Behind three of a drone's four hollow arms, the triangular opening in the frame has to be closed, so that cooling air doesn't stray into the arm. Heights here count from the lower joint's centre. Two struts rise from it to left and right at 48.8°, and a level tube crosses at 550 mm. All are 38.1 mm in diameter and touch the closure's plane.

M4 threads wait 96, 240 and 385 mm to each side at heights of 110, 275 and 440 mm, and one in the middle at 550 mm. A fitting fills the space up to 50 mm, and corner blocks begin 433 mm to each side. Two hoses of 24 mm, one of 12 mm and a cable pass at 478 mm through a bought 70 mm grommet. It carries nothing else. Make 180 a year, as light as practical.

With no load but a grommet and some air pressure, this is a cover, and mass decides. I use 0.6 mm 5052 sheet, about 0.44 kg a piece. Seven screws along the tubes keep so thin a sheet flat. It is cut flat by laser, with no bends, and painted.

The outline follows the struts and overlaps their axes by 9 mm, so every screw has metal round it. The foot is cut off at 58 mm, 8 mm above the fitting. The upper corners stop 423 mm from the middle, 10 mm short of the blocks. The sheet is thus 125 mm wide at its foot, 846 mm at the top and 501 mm tall, with 6 mm corners.

Screw holes are 4.5 mm, which gives an M4 screw only 0.25 mm each way. A welded frame this wide doesn't keep to that, so its seven threads must be drilled and tapped after welding and heat treatment, through a template with this sheet's hole pattern. The 70 mm hole takes the grommet, whose rubber covers the sheet's thin edge where the hoses pass.

CAD program (CadQuery, mm):

```python
"""Bulkhead. The origin is the middle of the grommet's hole, 478 mm above the lower joint's centre, on the face that touches the tubes; y points up, and z toward the arm."""

import math
import cadquery as cq

HANDS = (1, -1)
CLEAR = {3: 3.4, 4: 4.5, 5: 5.5, 6: 6.6, 8: 9, 10: 11, 12: 13}


def sin(angle):
    return math.sin(math.radians(angle))


def tan(angle):
    return math.tan(math.radians(angle))


LOW, Z_LOW, Z_UP = 340, 712, 1262  # half a side of the frame's square base; heights of its lower and upper joints above the floor
ROOT_R, RISE = LOW * math.sqrt(2), Z_UP - Z_LOW
HOSE_Z = 1190
GROMMET_D = 70
LOW_TOP = 32
LUG_T = 18
NODE_FACE = 48
DIAGONAL_SLOPE = math.degrees(math.atan2(RISE, ROOT_R))
PANEL_LAP = 9
BULKHEAD_STATIONS = (0.2, 0.5, 0.8)
BULKHEAD_T = 0.6
BULKHEAD_SCREWS = [(0, Z_UP - HOSE_Z), *((hand * ROOT_R * station, Z_LOW + RISE * station - HOSE_Z) for hand in HANDS for station in BULKHEAD_STATIONS)]


def bulkhead_outline(top):
    lap = PANEL_LAP / sin(DIAGONAL_SLOPE)
    foot, corner = LOW_TOP + LUG_T + 8, ROOT_R - NODE_FACE - 10
    edge = [(foot / tan(DIAGONAL_SLOPE) + lap, foot), (corner, (corner - lap) * tan(DIAGONAL_SLOPE)), (corner, top - Z_LOW)]
    edge = [(x, z + Z_LOW - HOSE_Z) for x, z in edge]
    return [*edge, *((-x, z) for x, z in reversed(edge))]


def make_bulkhead():
    return (
        cq.Workplane("XY")
        .polyline(bulkhead_outline(Z_UP + PANEL_LAP))
        .close()
        .extrude(BULKHEAD_T)
        .edges("|Z")
        .fillet(6)
        .faces(">Z")
        .workplane(origin=(0, 0, BULKHEAD_T))
        .hole(GROMMET_D)
        .pushPoints(BULKHEAD_SCREWS)
        .hole(CLEAR[4])
    )


result = make_bulkhead()
```
